Please design the foot of a six-axis robot arm. Datum: centre of the underside, z up.

The 220 mm pedestal has four M8 threads on Ø170 at 45°, and 8 mm pins on the same circle at 0° and 180°. The first joint's Ø134.9 spigot comes down to z = 86. It has sixteen radial M4 threads at z = 95, the first at 11.25°, and a 4 mm pin 61.5 mm out at 0°. A Ø153 rubber band covers these threads from z = 91, with a foot 2.5 mm thick that reaches down to z = 89.3, and the joint's Ø143 mouth turns above z = 99.

The arm cable's M20 x 1.5 socket, its hexagon 24 mm across flats and 4 mm high, enters at 90°, z = 60. Two M3 earth terminals must be reachable from below. A 3 mm cover, Ø155.4, closes the underside with eight M3 screws on Ø147 and a 1.5 mm O-ring, Ø136 inside.

The tilting moment peaks at 430 Nm. Dust and splashes, IP54. 500 a year.

Nearly every surface here is a round fit, so I turn it from 6061-T6 and mill the rest. At 500 a year that needs no pattern.

The foot is Ø200, inside the pedestal, and sweeps in to a Ø153 waist that matches the joint. The M8 heads sit in Ø16.5 recesses, which just clear the waist, on 18 mm of metal. When the arm tips across two opposite bolts, 170 mm apart, one takes 430 ÷ 0.17 = 2.5 kN, well within an M8's preload.

From above I bore the Ø135 socket. From below, a Ø136 bore makes room for the cable socket and wires. A 7 mm ring stays between them as the spigot's stop and takes the two earth threads. The waist wall is 8.5 mm, and a flat for the cable socket leaves 7 mm of thread. A Ø28 flat just clears the hexagon's 27.7 mm corners, but at its lower edge the flare stands 5.9 mm above it, higher than the hexagon, so a spanner can't swing. I therefore mill it to Ø56, for a spanner's head about 52 mm wide. Its top, at z = 88, stays 1 mm below the band's groove. The band stands in an unbroken groove, so water can't creep under it to the screws.

CAD program (CadQuery, mm):

```python
"""Base."""

import cadquery as cq

SHOULDER_HEIGHT = 185
PITCH = {3: 0.5}
CLEARANCE_HOLE = {4: 4.5, 8: 9}
SUNK_HEAD, SUNK_RIM = {4: 7.5}, 0.2  # DIN 965: head
LEAD_IN = 0.5
EDGE = 0.3
REAMING, REAMER_ROOM = 0.2, 0.6


class Coupling:
    """A spigot in a socket, clocked by a pin and drawn home by countersunk radial screws under a band. Radii; z = 0 where the band ends, the socket lies below."""

    skin = 76.5
    gap = 8
    lip = 71
    socket = 67.5
    passage = 55.5
    floor = -13
    screw = 4
    screws = 16
    pin = 4
    pin_circle = 61.5
    seat = lip - SUNK_RIM


LIP_END, SOCKET_RING, PIN_LENGTH, SINK_RUN_OUT = 2, 7, 8, 1
SCREW_DRAW = 0.15
BAND_FOOT, BAND_FOOT_DEPTH = 2.5, 2  # the unbroken groove that a band stands and seals in
LARGE_COUPLING = Coupling()

MIDDLE = 86  # from the mouth to the axis of the stub
BASE_HEIGHT = SHOULDER_HEIGHT - MIDDLE
FOOT, FOOT_HEIGHT, FOOT_ROUND, FLARE_HEIGHT, FLARE_ROUND = 100, 27.5, 14, 45.5, 36
BOLT_CIRCLE, BOLT_RECESS, BOLT_SEAT = 85, 16.5, 18
BASE_BORE, BASE_PIN, BASE_PIN_DEPTH = 68, 8, 10
COVER = 78
COVER_RECESS = 5
COVER_CIRCLE = 73.5
COVER_SCREWS = 8
COVER_CORD = 1.5
EARTH_CIRCLE, EARTH_ANGLES = 62, (125, 55)  # the socket's earth and the arm's
INLET_HEIGHT, INLET_FACE, INLET_SPOT, INLET_THREAD = 60, 75, 56, 20  # M20 x 1.5; a spanner swings on the spot face


def section(points):
    """Half a section in the XZ plane. A corner is (r, z), (r, z, chamfer) or (r, z, "R", radius)."""
    outline = [p[:2] for p in points]
    sketch = cq.Sketch().polygon(outline + outline[:1])
    for r, z, *edge in points:
        if edge:
            corner = sketch.reset().vertices(cq.selectors.NearestToPointSelector((r, z, 0)))
            sketch = corner.fillet(edge[1]) if edge[0] == "R" else corner.chamfer(edge[0])
    return cq.Workplane("XZ").placeSketch(sketch.reset())


def hole(places, diameter, depth):
    return places.circle(diameter / 2).extrude(-depth)


def drill_depth(thread, depth):
    return depth + 3 * PITCH[thread]


def tapped(places, thread, depth):
    return hole(places, thread, depth).union(hole(places, thread - PITCH[thread], drill_depth(thread, depth)))


def reamed_hole(places, diameter, depth):
    return hole(places, diameter, depth).union(hole(places, round(diameter, 1) - REAMING, depth + REAMER_ROOM))


def countersunk(thread, radius, z, depth):
    """A screw hole along +x, with its head's rim at the radius."""
    clearance, head = CLEARANCE_HOLE[thread] / 2, SUNK_HEAD[thread] / 2
    return (
        cq.Workplane("XZ", origin=(radius, 0, z))
        .polyline([
            (-depth, 0),
            (-depth, clearance),
            (clearance - head, clearance),
            (SINK_RUN_OUT, head + SINK_RUN_OUT),
            (SINK_RUN_OUT, 0),
        ])
        .close()
        .revolve(360, (0, 0, 0), (1, 0, 0))
    )


def socket_outline(c):
    """From the band's shoulder over the lip into the socket."""
    return [(c.lip, -c.gap), (c.lip, LIP_END, EDGE), (c.socket, LIP_END, LEAD_IN), (c.socket, c.floor), (c.passage, c.floor, EDGE)]


def socket_holes(base, c, height):
    base = base.cut(
        cq.Workplane(origin=(0, 0, height - c.gap))
        .circle(c.lip + BAND_FOOT)
        .circle(c.lip)
        .extrude(-BAND_FOOT_DEPTH)
    )
    screw = countersunk(c.screw, c.seat, height - c.gap / 2 - SCREW_DRAW, c.seat + 1 - c.socket)
    for k in range(c.screws):
        base = base.cut(screw.rotate((0, 0, 0), (0, 0, 1), 360 / c.screws * (k + 0.5)))
    pin = cq.Workplane(origin=(c.pin_circle, 0, height + c.floor))
    return base.cut(reamed_hole(pin, c.pin + 0.03, PIN_LENGTH / 2 + 0.3))


def base_outline():
    c = LARGE_COUPLING
    socket = [(r, z + BASE_HEIGHT, *edge) for r, z, *edge in [(c.skin, -c.gap, EDGE), *socket_outline(c), (c.passage, c.floor - SOCKET_RING), (BASE_BORE, c.floor - SOCKET_RING, "R", 2)]]
    groove, floor = BASE_BORE + COVER_CORD + 0.1, COVER_RECESS + 0.8 * COVER_CORD
    seal = [(BASE_BORE, floor), (groove, floor), (groove, COVER_RECESS)]
    return [(COVER, 0, EDGE), (FOOT, 0, LEAD_IN), (FOOT, FOOT_HEIGHT, "R", FOOT_ROUND), (c.skin, FLARE_HEIGHT, "R", FLARE_ROUND), *socket, *seal, (COVER, COVER_RECESS)]


def make_base():
    base = section(base_outline()).revolve(360, (0, 0, 0), (0, 1, 0))

    bolts = cq.Workplane(origin=(0, 0, BASE_HEIGHT)).polarArray(BOLT_CIRCLE, 45, 360, 4)  # for M8 bolts
    base = base.cut(hole(bolts, BOLT_RECESS, BASE_HEIGHT - BOLT_SEAT))
    base = base.cut(hole(bolts, CLEARANCE_HOLE[8], BASE_HEIGHT))

    underside = cq.Plane((0, 0, 0), (1, 0, 0), (0, 0, -1))
    pins = cq.Workplane(underside).polarArray(BASE_PIN and BOLT_CIRCLE, 0, 360, 2)
    base = base.cut(reamed_hole(pins, BASE_PIN, BASE_PIN_DEPTH))

    recess = cq.Plane((0, 0, COVER_RECESS), (1, 0, 0), (0, 0, -1))
    cover_screws = cq.Workplane(recess).polarArray(COVER_CIRCLE, 0, 360, COVER_SCREWS)
    base = base.cut(tapped(cover_screws, 3, 7))

    inlet = cq.Workplane("ZX", origin=(0, FOOT, INLET_HEIGHT))
    base = base.cut(hole(inlet, INLET_SPOT, FOOT - INLET_FACE))
    base = base.cut(hole(inlet, INLET_THREAD, FOOT - BASE_BORE + 3))

    first, last = EARTH_ANGLES
    earths = cq.Workplane(origin=(0, 0, BASE_HEIGHT + LARGE_COUPLING.floor)).polarArray(EARTH_CIRCLE, first, last - first, 2)
    base = base.cut(hole(earths, 3, SOCKET_RING))

    return socket_holes(base, LARGE_COUPLING, BASE_HEIGHT)


result = make_base()
```
